A 120 W blade motor stands in a closed plastic cup on a mower, and this part carries it, closes the cup from below and takes its heat out; 10,000 a year. With z counted up from the blades and the motor's axis as centre, motor face and cup floor lie at z = 28. The motor has a 24 mm pilot, 2 mm long, and four M4 threads on a 38 mm circle at 0°, 90° and so on. The cup is 82 mm across, has a seal round the motor up to 60 mm diameter, takes four 3.5 mm screws at 33.5 mm radius at 45° and so on, and has a 5 mm moulding stub at 36 mm radius at 90°. A blade guard hangs on the same four screws, flat against this part's underside; it has a 52 mm hole round the hub, eight windows from about 42 to 61 mm radius, and a rim of 132.6 mm bore round this part. Below, a 46 mm hub spins with its top at z = 20; above, the chassis comes within 4 mm. The spinning disc stirs damp air and grass beneath.

Plastic would keep the heat in, so the plate is aluminium. 5052-H32 conducts well, resists wet grass and blanks cleanly. Every feature is a hole in a flat disc, so one press stroke pierces and blanks it.

It is 132 mm across, which puts a ring 25 mm wide outside the cup, where the disc's draught cools it from below through the guard's windows. At 3 mm thick its underside is at z = 25. The motor screws' heads reach 3.1 mm lower, which leaves 1.9 mm to the spinning hub.

A 24.2 mm hole centres the motor on its pilot. Four 4.4 mm holes take its screws, and four of 3.9 mm the cup's. A 7 mm relief at 36 mm radius clears the moulding stub, so the plate lies flat on the cup's floor and closes the seal's groove. There are four of these reliefs, one each quarter turn, so the plate fits in any of its positions. They begin at 32.5 mm radius, outside the seal.

The part in CadQuery (millimetres):

```python
"""Motor plate. Carries the blade motor, and takes its heat out of the sealed room into the disc's draught.
Its underside is drawn at z = 0, which lies 25 mm above the blades."""

import math
import cadquery as cq

MOTOR_PCD = 38
CLEAR = {2.9: 3.2, 3.5: 3.9, 4.2: 4.6}
SHIELD_SCREW_R = 33.5
PLATE_D, PLATE_T, PLATE_RELIEF = 132, 3, (36, 7)  # cools the blade motor; its reliefs clear the cup's gate
MOTOR_PILOT_D = 24


def polar(r, angle):
    return r * math.cos(math.radians(angle)), r * math.sin(math.radians(angle))


MOTOR_SCREWS = [polar(MOTOR_PCD / 2, 90 * k) for k in range(4)]
BLADE_MOTOR_SCREWS = MOTOR_SCREWS
SHIELD_SCREWS = [polar(SHIELD_SCREW_R, 45 + 90 * k) for k in range(4)]


def plate_holes():
    """Place and diameter of the holes in the motor plate."""
    r, d = PLATE_RELIEF
    return [((0, 0), MOTOR_PILOT_D + 0.2), *((at, 4.4) for at in BLADE_MOTOR_SCREWS), *((at, CLEAR[3.5]) for at in SHIELD_SCREWS), *((polar(r, 90 * k), d) for k in range(4))]


plate = cq.Workplane("XY").circle(PLATE_D / 2)
for at, d in plate_holes():
    plate = plate.moveTo(*at).circle(d / 2)
plate = plate.extrude(PLATE_T)

result = plate
```
